Four battery trays hang under the floor of each bus, and each needs a cover against dirt and dropped screws; 160 a year. The datum is the tray's middle. The tray's two flanges are screwed up against steel beams 810 mm apart between centres, and the cover goes between flange and beam. A third beam, 50 mm wide and level with these two, crosses right on top of the cover, 95 mm from the datum toward the leads. At each of the six screws, at ±405 one way and 0 and ±240 the other, a nut head 16 mm across stands 1.5 mm down from the beam. The tray is 590 wide, with end walls almost up to the cover. Three leads come out at (234, 235), (266, 235) and (250, 175) through grommets for 20 mm holes in 1.5 mm sheet. Cables lie 5 mm below the cover. The trays are mirrored about the bus's middle, but we want one part number.

The cover carries only itself, and the nut heads set its thickness. At 1.52 mm it is level with the heads: the 0.02 mm between them is less than rolled sheet varies. So the screws draw the flanges up onto the nuts, which is sound for the nuts, and the sheet is held between flange and beam with up to about 0.1 mm of play. Six 17 mm holes let the 16 mm heads through. The same thickness suits the grommets.

I keep it completely flat. A flat plate can be turned over or end for end, so one part with its three 20 mm lead holes in one corner serves all four trays. It is laser-cut from 5052 aluminium, which stands road damp bare, and weighs 2 kg.

The plate measures 840 × 590 mm: the full width of the tray, and 15 mm past each line of screws. Clamped along both beams over a free span of about 760 mm, it sags 1.7 mm under its own weight. Play of 0.1 mm in the flanges' 40 mm grip lets it tilt there and adds 0.1 / 40 × 760 / 4 = 0.5 mm; at 2.2 mm it is still well clear of the cables. The tray's end walls support the other two edges.

The part in build123d (millimetres):

```python
"""Battery lid."""

from functools import cache
from build123d import *

def outline(*corners):
    """A flat face through corners (u, v), or (u, v, radius) where they are rounded."""
    with BuildSketch() as sketch:
        with BuildLine():
            Polyline(*[c[:2] for c in corners], close=True)
        make_face()
        for corner in corners:
            if corner[2:] and corner[2]:
                fillet(sketch.vertices().sort_by_distance((*corner[:2], 0))[0], corner[2])
    face = sketch.face()
    return face if face.normal_at().Z > 0 else -face


def holes(d, *points):
    return [disc(d, *p) for p in points]


def grid(us, vs):
    return [(u, v) for u in us for v in vs]


def pair(v):
    return (-v, v)


def plate(face, thickness, *cutouts):
    """A flat piece on z = 0, less its holes."""
    with BuildPart() as part:
        with BuildSketch():
            add(face)
            for cutout in cutouts:
                add(cutout, mode=Mode.SUBTRACT)
        extrude(amount=thickness)
    return part.part


def disc(d, u, v):
    return Pos(u, v) * Face(Wire.make_circle(d / 2))


def panel(u, v, r=0):
    return outline((u[0], v[0], r), (u[1], v[0], r), (u[1], v[1], r), (u[0], v[1], r))


STEP_BEARER = 345
END_BEARER = 1155
PACK_SCREWS = (-240, 0, 240)
LID_T = 1.52
PACK_W = 590
PACK_X, PACK_SPAN = (STEP_BEARER + END_BEARER) / 2, END_BEARER - STEP_BEARER
PACK_LEADS = [(PACK_X - 516, 235), (PACK_X - 484, 235), (PACK_X - 500, 175)]  # holes for the two poles and the cell monitors' lead, toward the middle of the vehicle


@cache
def make_battery_lid():
    return plate(panel(pair(PACK_SPAN / 2 + 15), pair(PACK_W / 2), 6), LID_T, *holes(17, *grid(pair(PACK_SPAN / 2), PACK_SCREWS)), *holes(20, *PACK_LEADS))


result = make_battery_lid()
```
